Over the ridge of a tabletop nativity stable hangs a star that should be recognised from across the room. Design the main one; a smaller star, 56 mm wide, is glued on its face later and hides the joint.

Take the star's centre as zero. The roof's ridge line, on the underside, is 2 mm above it. From there two 3 mm roof panels fall to left and right at 22.5°. Each has a tab on its front edge, 7 mm long and 2.7 mm deep, with nibs that make it 7.35 mm long. The tab's middle is 6.5 mm down the slope, and its lower face is in line with the panel's underside.

The owner pushes the star on from the front, and it must stay there without glue and hang upright. There is 36 mm of headroom above zero. Children will touch it. Flat offcuts of 148 x 315 mm are left over from each kit, and 600 stars a year should come out of them by laser.

Offcuts of the kit's 3 mm MDF are large enough, so the star costs no extra board. It has four long and four short rays and is about 79 mm wide and 75 mm high. The top ray reaches 35 mm above zero, which leaves only 1 mm of headroom.

Two slots, 7.25 x 3.25 mm, follow the roof slopes. Each squeezes its tab's nibs by 0.1 mm, so the star holds dry. Because the slots lean opposite ways, it cannot turn, and it will not go on upside down. At 3 mm the board is deeper than the tabs, which leaves the face flat for the smaller star.

The rays start 11.5 mm from the centre. That keeps at least 2.8 mm of board between slot and outline, and 5.3 mm between the two slots. The long rays remain the weak point if the star is knocked.

Tips are rounded to R 0.4, because a sharp one would prick fingers and chip.

The part in FreeCAD (millimetres):

```python
"""Large star."""

import math

import FreeCAD as App
import Part
from FreeCAD import Vector

T = 3  # the board, for every piece
PLAY = 0.25  # of a tab in its slot: room for the glue and for a board up to 3.25
PITCH = 22.5
STAR_TAB = 7  # on the front edge of each roof panel
STAR_TAB_AT = 6.5  # down the slope from the ridge
RAYS = (42, 25, 37, 25, 42, 29, 43, 29)  # before blunting, anticlockwise from the right; left and right alike
STAR_HUB = 11.5  # radius to the roots of the rays
TIP_R = 0.4  # a sharp tip would prick and chip
STAR_DROP = 2  # centre below the ridge

# Four long and four short rays with blunted tips.
step = 2 * math.pi / len(RAYS)
corners = []
for i, ray in enumerate(RAYS):
    for radius, angle in ((ray, i * step), (STAR_HUB, (i + 0.5) * step)):
        corners.append(Vector(radius * math.cos(angle), radius * math.sin(angle), 0))

star = Part.Face(Part.makePolygon(corners + corners[:1])).extrude(Vector(0, 0, T))
tips = [
    e
    for e in star.Edges
    if e.BoundBox.ZLength > T / 2
    and math.hypot(e.CenterOfMass.x, e.CenterOfMass.y) > STAR_HUB + 1
]
star = star.makeFillet(TIP_R, tips)

# one for the tab of each roof panel, behind the small star
slots = []
for side in (1, -1):
    slot = Part.makeBox(
        STAR_TAB + PLAY,
        T + PLAY,
        T,
        Vector(side * STAR_TAB_AT - (STAR_TAB + PLAY) / 2, 0, 0),
    )
    slot.rotate(Vector(0, 0, 0), Vector(0, 0, 1), -side * PITCH)
    slot.translate(Vector(0, STAR_DROP, 0))
    slots.append(slot)

result = star.cut(slots[0]).cut(slots[1])
Part.show(result)
```
